A loaded freezer rack of 110 N is drawn off its shelf by one end, and this part is what the gloved hand pulls.

- It pivots in two fixed loops on the flat end wall, each 5 mm wide and 61 mm apart between centres. Their shared axis is level, 74.4 mm above the rack's foot, and they leave 3.5 mm between wall and crown.
- The loops are open at first and can be closed once the part is in place.
- Pull: 55 N, half the full rack.
- It swings out at least 90 degrees, and falls back by itself to hang within 4.4 mm of the wall, so that the freezer door shuts.
- At least three gloved fingers must fit, and it must not come out of the loops in use.
- Temperatures run from -196 to +121 °C, with wet washing between.
- Yearly quantity: 3,000.

With 3.5 mm under the loops, 3 mm round wire turns freely and hangs flat. The wire is bent into a C whose ends point inward through the loops, so it needs no separate pins.

The legs are 76 mm apart, which leaves 73 mm for fingers, 64 mm of it along straight bar, and the bar is 38 mm from the pivot. Taken as a beam on two supports, the bar sees 55 x 76 / 4 = 1,045 N·mm, or 394 MPa. That calls for spring wire, and stainless 301 also stands the washing; its toughness at -196 °C is to be tested.

Each pin is 16 mm long from the leg's centre and ends 6 mm past its loop. A pull bows the bar and draws the pins about 1 mm further in, so the load doesn't free them. For fitting, one pin is first threaded through its open loop right up to the leg. That leaves 7.5 mm to clear at the other loop, so the handle is spread about 4 mm a side and springs back. All four bends share one 6 mm radius, so one bending tool does them all.

CAD program (CadQuery, mm):

```python
"""Handle, as it hangs. The origin is on the pivot axis, midway between the loops."""

import cadquery as cq

HANDLE_D = 3
HANDLE_R = 6                            # the least for spring wire
HANDLE_W, HANDLE_DROP = 76, 38
HANDLE_PIN = 16

x = HANDLE_W / 2
r = HANDLE_R
d = HANDLE_D

path = (
    cq.Workplane("XY")
    .moveTo(x - HANDLE_PIN, 0)
    .lineTo(x - r, 0)
    .tangentArcPoint((x, -r), relative=False)
    .lineTo(x, -HANDLE_DROP + r)
    .tangentArcPoint((x - r, -HANDLE_DROP), relative=False)
    .lineTo(-x + r, -HANDLE_DROP)
    .tangentArcPoint((-x, -HANDLE_DROP + r), relative=False)
    .lineTo(-x, -r)
    .tangentArcPoint((-x + r, 0), relative=False)
    .lineTo(-x + HANDLE_PIN, 0)
    .wire()
)

wire = cq.Workplane("YZ", origin=(x - HANDLE_PIN, 0, 0)).circle(d / 2).sweep(path)

result = wire
```
